- Carries the electrics of a 24 V machine in a hull bay and leads the motor controller's heat into the steel floor. 50 a year.
- Datum: floor top, tail plate's inner face, middle; x forward, z up.
- Bay: x 0 to 244, z 0 to 282; a cross rail covers its top from x 219. Wall leads leave y ±90 free.
- Floor: M5 threads at x 60 and 130, y ±77.
- Controller, lying flat: M4 at 176 x 110, centred at x 120.
- Upright units facing the tail, two M4 each, one above the other (y, z, spacing): fuse 46, 203, 44; fuse holder 16, 147, 36; contactor 58, 116, 84; tilt sensor 6, 93, 44; receiver -54, 93, 52.
- Circuit board: four press-in standoffs, 4.2 mm holes, 80 x 100, centred at y -43, z 182.
- Wired on the bench, then lowered in.

Heat and bench wiring both point to one L-shaped plate. The controller lies on the base, which lies flat on the floor, and everything else hangs on the upright. 5052 aluminium conducts well and bends without cracking, at 10 mm inner radius here. It stays bare, since paint would hinder the heat.

I make it 6 mm thick. That spreads the heat sideways and gives an M4 thread more than eight turns, so no unit needs a nut behind the plate, where only 10 mm remain to the bay's end.

The base runs from x 25, so that the plate can pass the rail, to 234, the upright to z 239, and the width is 176 mm, just inside the wall leads. The base has four 5.5 mm holes for the floor screws and four M4 threads for the controller. The upright has ten M4 threads and four 4.2 mm standoff holes. The blank is laser-cut, bent once, then drilled and tapped.

The model, in build123d:

```python
"""Electrical panel. Its base leads the controller's heat into the floor.

Drawn in the machine's coordinates: the tail plate's inner face is at x = -735 and the floor's top at z = 59.
"""

from build123d import *

CLEAR = {4: 4.5, 5: 5.5, 6: 6.6, 8: 9, 10: 11, 12: 13.5, 16: 17.5}
PLATE_T = 5
HULL_Z0 = 54
FLOOR_Z = HULL_Z0 + PLATE_T
PANEL_T, PANEL_R, PANEL_W, PANEL_X0, PANEL_X1, PANEL_Z1 = 6, 10, 176, -710, -501, 298
PANEL_FACE = PANEL_X1 - PANEL_T
PANEL_SECTION = [(PANEL_X0, FLOOR_Z), (PANEL_X1, FLOOR_Z), (PANEL_X1, PANEL_Z1)]
PANEL_SCREWS = [(x, y) for x in (-675, -605) for y in (-77, 77)]
CONTROLLER_X = -615
CONTROLLER_HOLES = (176, 110)
PANEL_UNITS = {"fuse": (46, 262, 44), "small fuses": (16, 206, 36), "contactor": (58, 175, 84), "tilt": (6, 152, 44), "receiver": (-54, 152, 52)}  # y, z, distance between its screws
BOARD_Y = -43
BOARD_Z = 241
BOARD_HOLES = (80, 100)
STANDOFF_D = 4.2


def corners_of(length, width, x=0, y=0):
    return [(x + i * length / 2, y + k * width / 2) for i in (-1, 1) for k in (-1, 1)]


def bent_section(plane, outside, t, r):
    """Sheet of thickness t to the left of the outside line, bent at inner radius r."""
    points = [Vector(p) for p in outside]
    normals = [(b - a).normalized().rotate(Axis.Z, 90) for a, b in zip(points, points[1:])]
    inside = [p + (m + n) * (t / (1 + m.dot(n))) for p, m, n in zip(points, normals[:1] + normals, normals + normals[-1:])]
    with BuildSketch(plane) as sketch:
        with BuildLine():
            FilletPolyline(*points, radius=r + t)
            FilletPolyline(*inside, radius=r)
            Line(points[0], inside[0])
            Line(points[-1], inside[-1])
        make_face()
    return sketch.sketch


UNIT_SCREWS = [(y, z + k * span / 2) for y, z, span in PANEL_UNITS.values() for k in (-1, 1)]
STANDOFFS = corners_of(*BOARD_HOLES, BOARD_Y, BOARD_Z)

with BuildPart() as panel:
    extrude(bent_section(Plane.XZ, PANEL_SECTION, PANEL_T, PANEL_R), amount=PANEL_W / 2, both=True)
    with BuildSketch(Plane.XY.offset(FLOOR_Z)):
        with Locations(*PANEL_SCREWS):
            Circle(CLEAR[5] / 2)
        with Locations(*corners_of(*CONTROLLER_HOLES, CONTROLLER_X)):
            Circle(4 / 2)
    extrude(amount=PANEL_T, mode=Mode.SUBTRACT)
    with BuildSketch(Plane.YZ.offset(PANEL_FACE)):
        with Locations(*UNIT_SCREWS):
            Circle(4 / 2)
        with Locations(*STANDOFFS):
            Circle(STANDOFF_D / 2)
    extrude(amount=PANEL_T, mode=Mode.SUBTRACT)

result = panel.part
```
